Eight cables run down through the middle of a slewing ring to a steered wheel. Something must hold them central where they enter.

Datum: top face and axis of the ring's inner race, which turns 110° each way.
- The inner race has a 110 mm bore and four M5 tapped holes on a 148 mm circle, at 45° to the main axes.
- On the same circle sit twelve M8 cap screws, every 30° from 0°, with heads 13 mm across. All must come out with this part in place, for servicing.
- The cables pass in a rubber grommet that takes a 68 mm hole in 2 mm sheet.
- Above the datum the part turns inside a fixed bore of 180 mm.
- Load: the cables' weight and their twist.
- Needed: 200 a year, for indoor use.

The grommet needs a 68 mm hole in 2 mm sheet, and the load is slight, so the part is a flat 2 mm steel blank, laser cut and zinc plated.

The difficulty is the ring's screws. A full disc would cover all twelve. I leave a narrow hub round the grommet, 10 mm wide at its thinnest, and four arms out to the M5 holes at 45°. The gaps are arcs of 74 mm radius, centred 118 mm out. The nearest M8 screws lie 15° from each arm's middle, and their centres are 8.6 mm from its edge. A 13 mm head needs 6.5 mm, so the screws lift straight out.

The arms end at a radius of 84 mm, 6 mm inside the fixed bore. Their corners are rounded to 3 mm so they don't cut a cable or a hand. Four 5.5 mm holes take the M5 screws.

CAD program (FreeCAD, mm):

```python
"""Cable plate."""

import math
import FreeCAD as App
import Part
from FreeCAD import Vector

SKIN = 2
INNER_PCD = 148
CLEAR = {3: 3.4, 4: 4.5, 5: 5.5, 6: 6.6, 8: 9, 10: 11, 12: 13.5}
CENTRE = [(0, 0)]


def polar(r, angle):
    return (r * math.cos(math.radians(angle)), r * math.sin(math.radians(angle)))


def ring(pcd, count, start=0, centre=(0, 0)):
    return [(centre[0] + x, centre[1] + y) for x, y in (polar(pcd / 2, start + 360 * k / count) for k in range(count))]


def bore(shape, d, z0, z1, points=CENTRE):
    return shape.cut([Part.makeCylinder(d / 2, z1 - z0, Vector(x, y, z0)) for x, y in points])


CABLE_PLATE_HOLES = ring(INNER_PCD, 4, 45)


def make_cable_plate():
    part = Part.makeCylinder(INNER_PCD / 2 + 10, SKIN)
    gap = Part.makeCylinder(74, SKIN, Vector(118, 0, 0))
    # a key reaches all the ring's screws between the arms
    part = part.cut([gap.rotated(Vector(0, 0, 0), Vector(0, 0, 1), 90 * k) for k in range(4)])
    corners = [e for e in part.Edges if e.BoundBox.ZLength > SKIN / 2]
    part = part.makeFillet(3, corners)
    part = bore(part, 68, 0, SKIN)
    part = bore(part, CLEAR[5], 0, SKIN, CABLE_PLATE_HOLES)
    return part


result = make_cable_plate()
Part.show(result)
```
